The front body of a sea-water pump: three plungers, two valves each, all at 83 bar and 650 strokes a minute. 300 a year. x runs forward from the joint with the inlet manifold, z up from the plunger axes; plungers at y = 0 and ±85.

- Joint: eight M16 screws from the front at (y ±42.5 and ±127.5, z ±35); 10 mm pins, 33 mm proud, at (±134, 0). Spacers, 76 mm, 20 mm deep, on the plunger axes; suction tubes, 52 mm, 10 mm deep, at z = −90.
- Plungers: 55 mm, reaching x = 50.
- Valve cartridges, from the plug's seat down: M68 × 2 to 22 mm, 62 mm bore to 93, 56 mm bore to 107, then a 46 mm port. Plug heads are 82 mm.
- Pressure pipe, 1 1/4 in NPT, either side: x = 55, z = 78, y = ±160; four M12 on a 50 mm square.

Each valve must come out alone.

Giving each valve its own opening settles the layout. The suction valves lie level with their tubes and open to the front. From each, a 44 mm riser at x = 55 leads up into the plunger chamber. The delivery valves stand above the chambers and open upward. The 82 mm plug heads just fit the 85 mm pitch.

Round each cage the bore widens to 68 mm, so water gets past. One gallery joins the delivery valves and both outlets.

It is phosphor bronze for the sea water, sand cast with cores, machined and chrome-plated. Valve barrels of about 88 mm leave 10 mm of wall: 8.3 × (44² + 34²) / (44² − 34²) = 33 MPa at the bore. The chamber's end wall is 13 mm and bulges outward: 0.75 × 8.3 × 31² / 13² = 35 MPa. The outer risers have 13 mm.

Where bores meet, stress is higher. I estimate a safety of only about 1.5 against yield there, so a proof test must confirm it. That test doesn't show fatigue, and the plunger chambers go from suction pressure to 83 bar at every stroke: 10 million times in about 260 hours. Bronze has no fatigue limit; its fatigue strength is quoted at 100 million, which takes about 2600 hours. So a first pump must also run that long on sea water at 83 bar, and its crossing bores be checked for cracks, before the series is cast.

The model, in CadQuery:

```python
"""Discharge manifold."""

import math
import cadquery as cq

PITCH = 85
ROWS = (-PITCH, 0, PITCH)
DRAFT, CORE_STOCK, OVER = 1.5, 3, 10  # castings: taper, stock in cored bores, run-on past machined faces
M16_CLEAR = 17.5
SPOT16 = 26
SPOT_DEPTH = 2
DOWEL_DRILL = 9.8
DOWEL_SLIP = 10.05
LEAD_ANGLE = 30
INLET_L = 107
OUTLET_NPT = 42.2
NPT_TAPER = 16
NPT_HEIGHT = 1.45
NPT_L = 20
NPT_HOLE = 26
BLOCK_SIZE, BLOCK_R, BEAD_D, BEAD_Y, SUCTION_Z, SUCTION_BOSS = (288, 100), 14, 24, 138, -90, 76
BLOCK_BOLTS = [(k * PITCH / 2, z) for k in (-3, -1, 1, 3) for z in (-35, 35)]
BLOCK_DOWELS = [(-134, 0), (134, 0)]
GUIDE_PIN_L, DOWEL_IN = 50, 17  # the pins carry the discharge manifold before it meets the spacers
PACKING_X = 37
FEMALE_H = 10
PACKING_H = 6
MALE_H = 7
SPRING_GAP = 3
CARRIER_H = 18
MALE_X = PACKING_X + FEMALE_H + 2 * PACKING_H
CARRIER_X = MALE_X + MALE_H + SPRING_GAP
SPACER_D, SPACER_HALF, CHAMBER_D, TUBE_D, TUBE_HALF, THROAT_D, RISER_D = 76, INLET_L - CARRIER_X - CARRIER_H, 62, 52, 10, 40, 44
VALVE_X, BLOCK_L, SUCTION_FACE, DELIVERY_FACE, BARREL_D, BARREL_BACK, RIB_D, RIB_OUT, SIDE_RIB = 55, 90, 124, 149, 88, 17, 19, 27, 34
RIM_R, RIM_STOCK, BULGE_D, BULGE_H, RISER_WALL = 10, 4, 66, 4, 13
OUTLET_Z, OUTLET_SIZE, OUTLET_Y, OUTLET_BOLTS, OUTLET_D, TAPPING_Y = 78, 80, (131, 160), 50, 36, 138
PLUG_THREAD = 68
TAPPED_L = 26
BELLY_D = 68
BELLY_Z = (-48, -76)
BELLY_CONE = 20
SEAT_D = 56
SEAT_BORE = THROAT_D
SEAT_H = 21
SEAT_Z = -86
LEDGE_Z = -93
SEAT_LEAD, PORT_D = 2.9, SEAT_BORE + 6  # the port under the seat is wider than its bore, for a puller's hook
PARTING = cq.Plane.named("YZ", (VALVE_X, 0, 0))


def turned(*corners):
    """A body of revolution about Z through (diameter, z) corners."""
    return cq.Workplane("XZ").polyline([(d / 2, z) for d, z in corners]).close().revolve(360, (0, 0, 0), (0, 1, 0))


def placed(places, part):
    """Copies of a part, one at each place."""
    return cq.Workplane(obj=cq.Compound.makeCompound([part.val().moved(place) for place in places]))


def ring(d, z0, z1, edge=0):
    """Feature: a cylinder along Z, its outer edges chamfered by edge."""
    wall = [(d - 2 * edge, z0), (d, z0 + edge), (d, z1 - edge), (d - 2 * edge, z1)] if edge else [(d, z0), (d, z1)]
    return turned((0, z0), *wall, (0, z1))


def sunk(d, depth, lead=1, angle=45):
    """Feature: a seal bore with its lead-in, down from z = 0."""
    return turned((0, 0), (0, -depth), (d, -depth), (d, -lead / math.tan(math.radians(angle))), (d + 2 * lead, 0))


def drilled(d, depth, thread, thread_l):
    """Feature: a drilled hole down from z = 0, opened out to the thread."""
    mouth = [(d, -thread_l), (thread, -thread_l), (thread, 0)]
    return turned((0, 0), (0, -depth - d / 2 * math.tan(math.radians(20))), (d, -depth), *mouth)


def tapped(d, pitch, length):
    return drilled(d - pitch, length + 2 * pitch, d, length)


def npt_major(pipe, depth):
    """The major diameter of an NPT port at this depth; its face is the hand-tight gauge plane."""
    return pipe - 0.2 - depth / NPT_TAPER


def npt_minor(pipe, depth):  # the tap cuts four fifths of the thread's full height; sealant fills the crests
    return npt_major(pipe, depth) - 2 * NPT_HEIGHT


def pipe_thread(pipe):
    """Feature: a taper pipe thread down from z = 0, with its countersink and tapping hole."""
    major = [(npt_major(pipe, z), -z) for z in (NPT_L, 1)]
    minor = [(npt_minor(pipe, z), -z) for z in (NPT_HOLE, NPT_L)]
    return turned((0, 0), (0, -NPT_HOLE), *minor, *major, (npt_major(pipe, 1) + 2, 0))


def drafted(outline, ahead, behind):
    """Feature: an outline in the parting plane, drawn out to both sides with draft."""
    wire = outline.val()
    body = cq.Workplane()
    for amount in (ahead, -behind):
        if amount:
            body = body.union(cq.Workplane(PARTING).add(wire).toPending().extrude(amount, taper=DRAFT))
    return body


def on_face(x, points, way=1):
    """Places at (y, z) points of a face across X, z pointing out of it."""
    return [cq.Location((x, y, z), (0, 1, 0), 90 * way) for y, z in points]


def in_rows(z=0):
    return [(y, z) for y in ROWS]


def seams(whole, *parts):
    """The edges where the parts of a whole meet, which none of them had before."""
    old = cq.Compound.makeCompound([e for part in parts for e in part.edges().vals()])
    return whole.edges().filter(
        lambda e: any(old.distance(cq.Vertex.makeVertex(*e.positionAt(t).toTuple())) > 0.01 for t in (0.3, 0.6))
    )


def block_plate():
    """The bolted block that both manifolds share, with a bead for each dowel, as a thin plate on the parting."""
    beads = cq.Workplane(PARTING).pushPoints([(-BEAD_Y, 0), (BEAD_Y, 0)]).circle(BEAD_D / 2).extrude(1)
    return (
        cq.Workplane(PARTING)
        .rect(*BLOCK_SIZE)
        .extrude(1)
        .edges("|X")
        .fillet(BLOCK_R)
        .union(beads)
        .edges("|X")
        .filter(lambda e: 1 < abs(e.Center().z) < BEAD_D)
        .fillet(4)
    )


def port_block(y0, y1, z, size, radius):
    """Feature: a square boss along Y with round corners, drafted from the parting."""
    middle = cq.Workplane(PARTING).pushPoints([((y0 + y1) / 2, z)]).rect(abs(y1 - y0), size + 1)
    boss = drafted(middle, size / 2, size / 2)
    return boss.edges("|Y").filter(lambda e: abs(e.Center().x - VALVE_X) > 1).fillet(radius)


VALVE_PLACES = on_face(SUCTION_FACE, in_rows(SUCTION_Z)) + [cq.Location((VALVE_X, y, DELIVERY_FACE)) for y in ROWS]
OUTLETS = [  # z out of the near and the far side
    cq.Location((VALVE_X, 0, OUTLET_Z), (1, 0, 0), side) * cq.Location((0, 0, OUTLET_Y[1])) for side in (90, -90)
]


def barrel(*corners):
    """Feature: a valve's barrel through (diameter, z) corners, with a rounded rim at the last."""
    return turned((0, corners[0][1]), *corners, (0, corners[-1][1])).faces(">Z").edges().fillet(RIM_R)


def discharge_body():
    """The discharge manifold as moulded, parted through the upright valves."""
    top = DELIVERY_FACE + OVER
    ribs, neck = (-PITCH / 2, PITCH / 2), PITCH + RISER_D / 2 + RISER_WALL
    risers = (
        cq.Workplane(PARTING)
        .pushPoints([(0, SUCTION_Z / 2 - 10)])
        .rect(2 * neck, -SUCTION_Z - 20)
        .extrude(1)
    )
    block = (  # with the neck round the risers
        block_plate()
        .union(risers)
        .edges("|X")
        .filter(lambda e: abs(abs(e.Center().y) - neck) < 0.1 and e.Center().z > SUCTION_Z / 2 - 10)
        .fillet(5)
    )
    boss = (
        cq.Workplane(PARTING)
        .pushPoints([(0, SUCTION_Z)])
        .slot2D(2 * PITCH + SUCTION_BOSS + 2, SUCTION_BOSS + 2)
    )
    # block and suction boss are drafted one by one, which keeps the corner between them sharp
    body = drafted(block.faces("<X").wires(), BLOCK_L - VALVE_X, VALVE_X + OVER).faces(">X").edges().fillet(2)
    body = body.union(drafted(boss, BLOCK_L - VALVE_X, VALVE_X + OVER).faces(">X").edges().fillet(2))

    ahead, slope = SUCTION_FACE + RIM_STOCK - VALVE_X, 2 * math.tan(math.radians(DRAFT))
    back, d = BARREL_BACK - VALVE_X, BARREL_D + 3
    suction = placed(  # suction valves
        on_face(VALVE_X, in_rows(SUCTION_Z)),
        barrel((d + back * slope - 5, back), (d + back * slope, back + 3), (d, 0), (d - ahead * slope, ahead)),
    )
    body = seams(body.union(suction), body, suction).fillet(3)

    for y in ribs:
        web = cq.Workplane(PARTING).pushPoints([(y, SUCTION_Z)]).slot2D(2 * RIB_OUT + RIB_D + 3, RIB_D + 3, 90)
        body = body.union(drafted(web, ahead + OVER, 0))
    d = RIB_D + 8
    body = body.union(
        placed(
            on_face(VALVE_X, [(s * (PITCH + SIDE_RIB), SUCTION_Z - SIDE_RIB) for s in (-1, 1)]),
            barrel((d / 2, -12), (d - 3, -8), (d, 0), (d - ahead * slope, ahead)),
        )
    )

    delivery = placed(  # delivery valves
        [cq.Location((VALVE_X, y, 0)) for y in ROWS],
        barrel((BARREL_D - 24, 24), (BARREL_D, 34), (BARREL_D, DELIVERY_FACE + RIM_STOCK)),
    )
    body = (
        seams(body.union(delivery), body, delivery)
        .filter(lambda e: 0 <= e.Center().z <= BLOCK_SIZE[1] / 2 + 1)
        .fillet(3)
    )

    radius = (BULGE_D ** 2 / 4 + BULGE_H ** 2) / (2 * BULGE_H)
    bulge = cq.Workplane().sphere(radius, angle1=math.degrees(math.acos((BULGE_D / 2 + 2) / radius)))
    body = body.union(placed(on_face(BLOCK_L + BULGE_H - radius, in_rows()), bulge))  # the plunger chambers' ends bulge

    body = body.union(
        cq.Workplane(origin=(VALVE_X, 0, BLOCK_SIZE[1] / 2 - 5))
        .rect(2 * RIB_OUT - 2, 2 * OUTLET_Y[0] + 4)
        .extrude(top - BLOCK_SIZE[1] / 2 + 5)
        .edges("|Z")
        .fillet(14)
    )
    body = body.union(
        cq.Workplane(origin=(VALVE_X, 0, OUTLET_Z))
        .slot2D(2 * TAPPING_Y + RIB_D, RIB_D, 90)
        .extrude(top - OUTLET_Z)
    )
    posts = [cq.Location((VALVE_X + RIB_OUT - 3, y, OUTLET_Z + 20)) for y in ribs]
    body = body.union(placed(posts, cq.Workplane().circle(RIB_D / 2).extrude(top - OUTLET_Z - 20)))
    body = body.union(placed(posts, cq.Workplane().sphere(RIB_D / 2)))
    for s in (-1, 1):
        body = body.union(port_block(s * (OUTLET_Y[0] - 4), s * (OUTLET_Y[1] + OVER), OUTLET_Z, OUTLET_SIZE, 12))
    return body


def discharge_room():
    """The core: valve chambers, plunger chambers and the outlet gallery."""
    rough, port = CHAMBER_D - 2 * CORE_STOCK, SEAT_Z - SEAT_H - 25
    funnel = BELLY_Z[1] - (BELLY_D - PORT_D) / 2 / math.tan(math.radians(BELLY_CONE))
    chamber = turned(
        (0, 4 * OVER),
        (rough, 4 * OVER),
        (rough, BELLY_Z[0] + 3),
        (BELLY_D, BELLY_Z[0] - 3),
        (BELLY_D, BELLY_Z[1]),
        (PORT_D, funnel),
        (PORT_D, port),
        (0, port),
    )
    gallery = ring(OUTLET_D - 2, -OUTLET_Y[1] - 4 * OVER, OUTLET_Y[1] + 4 * OVER)
    return (
        cq.Workplane()
        .union(placed(VALVE_PLACES, chamber))
        .union(placed(on_face(0, in_rows()), ring(CHAMBER_D, -4 * OVER, BLOCK_L - 13, edge=6)))
        .union(placed(on_face(0, in_rows(SUCTION_Z)), ring(PORT_D, -4 * OVER, 0)))
        .union(placed([cq.Location((VALVE_X, y, 0)) for y in ROWS], ring(RISER_D, SUCTION_Z, 0)))
        .union(placed([cq.Location((VALVE_X, 0, OUTLET_Z), (1, 0, 0), -90)], gallery))
    )


# the machined outer faces; what lies beyond them goes
machined = cq.Workplane(origin=(0, -OUTLET_Y[1], 2 * SUCTION_Z)).box(
    SUCTION_FACE, 2 * OUTLET_Y[1], DELIVERY_FACE - 2 * SUCTION_Z, centered=False
)
manifold = discharge_body().intersect(machined).cut(discharge_room())

# valve chambers
manifold = (
    manifold.cut(placed(VALVE_PLACES, ring(PLUG_THREAD, -TAPPED_L + 4, 0)))
    .cut(placed(VALVE_PLACES, ring(PLUG_THREAD - 2, -TAPPED_L, 0)))
    .cut(placed(VALVE_PLACES, sunk(CHAMBER_D, -LEDGE_Z - TAPPED_L, 1.5).translate((0, 0, -TAPPED_L))))
    .cut(
        placed(
            VALVE_PLACES,
            sunk(SEAT_D, LEDGE_Z - SEAT_Z + SEAT_H, SEAT_LEAD, LEAD_ANGLE).translate((0, 0, LEDGE_Z)),
        )
    )
)

# back face and bolts
manifold = (
    manifold.cut(placed(on_face(0, in_rows(), -1), sunk(SPACER_D, SPACER_HALF)))
    .cut(placed(on_face(0, in_rows(SUCTION_Z), -1), sunk(TUBE_D, TUBE_HALF)))
    .cut(
        placed(
            on_face(0, BLOCK_DOWELS, -1),
            drilled(DOWEL_DRILL, GUIDE_PIN_L - DOWEL_IN + 3, DOWEL_SLIP, GUIDE_PIN_L - DOWEL_IN + 1),
        )
    )
    .cut(placed(on_face(0, BLOCK_BOLTS), ring(M16_CLEAR, 0, BLOCK_L)))
    .cut(placed(on_face(0, BLOCK_BOLTS), ring(SPOT16, BLOCK_L - SPOT_DEPTH, BLOCK_L + OVER)))
)

# outlets and top tappings
outlet_bolts = [
    outlet * cq.Location((i * OUTLET_BOLTS / 2, j * OUTLET_BOLTS / 2, 0))
    for outlet in OUTLETS
    for i in (-1, 1)
    for j in (-1, 1)
]
manifold = (
    manifold.cut(placed(OUTLETS, pipe_thread(OUTLET_NPT)))
    .cut(placed(outlet_bolts, tapped(12, 1.75, 16)))
    .cut(placed([cq.Location((VALVE_X, s * TAPPING_Y, DELIVERY_FACE)) for s in (-1, 1)], tapped(8, 1.25, 12)))
)

result = manifold
```
